A carriage runs up and down in a mast and has to tow the moving end of a cable chain. Make the link between them; 60 a year.

Zero is the lower of two screws in the carriage's face. The second is 11 mm above it. Both are M4 and come through the carriage along x, entering your piece by 9 mm. The chain's bracket is parallel to that face, 33 mm away, with two M4 screws at the same heights, entering by 8 mm from the other side.

A fixed column passes 8 mm in front of the screws' line over the whole travel, and your piece must never touch it. Behind the line there's 15 mm.

The chain pulls up or down with 10 N at most, at 100 mm/s. The air is damp.

The column, 8 mm from the screw line, decides the width. A bar 12 mm wide reaches 6 mm towards it and passes with 2 mm to spare, while leaving 4 mm of metal beside each M4 thread.

So the arm is a 33 mm length of 12 × 20 flat bar in 6061, sawn, then tapped in both ends. It needs no coat in damp air. The 20 mm height takes both screws at 11 mm pitch with 4.5 mm from each hole's centre to the edge.

The threads are 11 mm deep at each end, and their core holes 13.1. Opposite holes lie in line, so 33 - 26.2 = 6.8 mm of solid metal remains between them.

The chain is 15 mm thick and pulls along its middle, 7.5 mm beyond the arm's end. Its 10 N at 40.5 mm makes 0.41 N m, or 37 N on the pair of screws at the carriage.

The model, in CadQuery:

```python
"""Chain arm. Reaches from the carriage to the chain's moving end. Origin: on the lower screws' axis, in the middle of the carriage's 11 mm plate; the brief's zero, on the carriage's face, is at x = -5.5, and the arm runs from there toward -x."""

import cadquery as cq

PITCH = {3: 0.5, 4: 0.7, 5: 0.8, 6: 1, 8: 1.25}  # ISO 261 coarse threads
CORE = {3: 2.5, 4: 3.3, 5: 4.2, 6: 5, 8: 6.8}  # tap drills
MAST_W = 150
COVER_T = 1.5
CHAIN_POST_W = 12
CHAIN_POST_D = 20
CARRIAGE_T = 11
CHAIN_T = 15
CHAIN_R = 50
CHAIN_TAB_HOLES = (9, 20)
MAST_IN = MAST_W / 2 - COVER_T
CHAIN_X = [MAST_IN - CHAIN_POST_W - CHAIN_T / 2 - k * 2 * CHAIN_R for k in (1, 0)]  # moving and fixed run
CHAIN_ARM_X = (CHAIN_X[0] + CHAIN_T / 2, -CARRIAGE_T / 2)


def tap(body, face, m, depth, points):
    """Blind threads, with the core hole three pitches deeper."""
    for d, deep in ((m, depth), (CORE[m], depth + 3 * PITCH[m])):
        body = body.faces(face).workplane(origin=(0, 0, 0)).pushPoints(points).hole(d, deep)
    return body


pitch = CHAIN_TAB_HOLES[1] - CHAIN_TAB_HOLES[0]
arm = cq.Workplane("XY", origin=(CHAIN_ARM_X[0], 0, pitch / 2)).box(
    CHAIN_ARM_X[1] - CHAIN_ARM_X[0], CHAIN_POST_W, CHAIN_POST_D, centered=(False, True, True)
)
for face in ("<X", ">X"):
    arm = tap(arm, face, 4, 11, [(0, 0), (0, pitch)])

result = arm
```
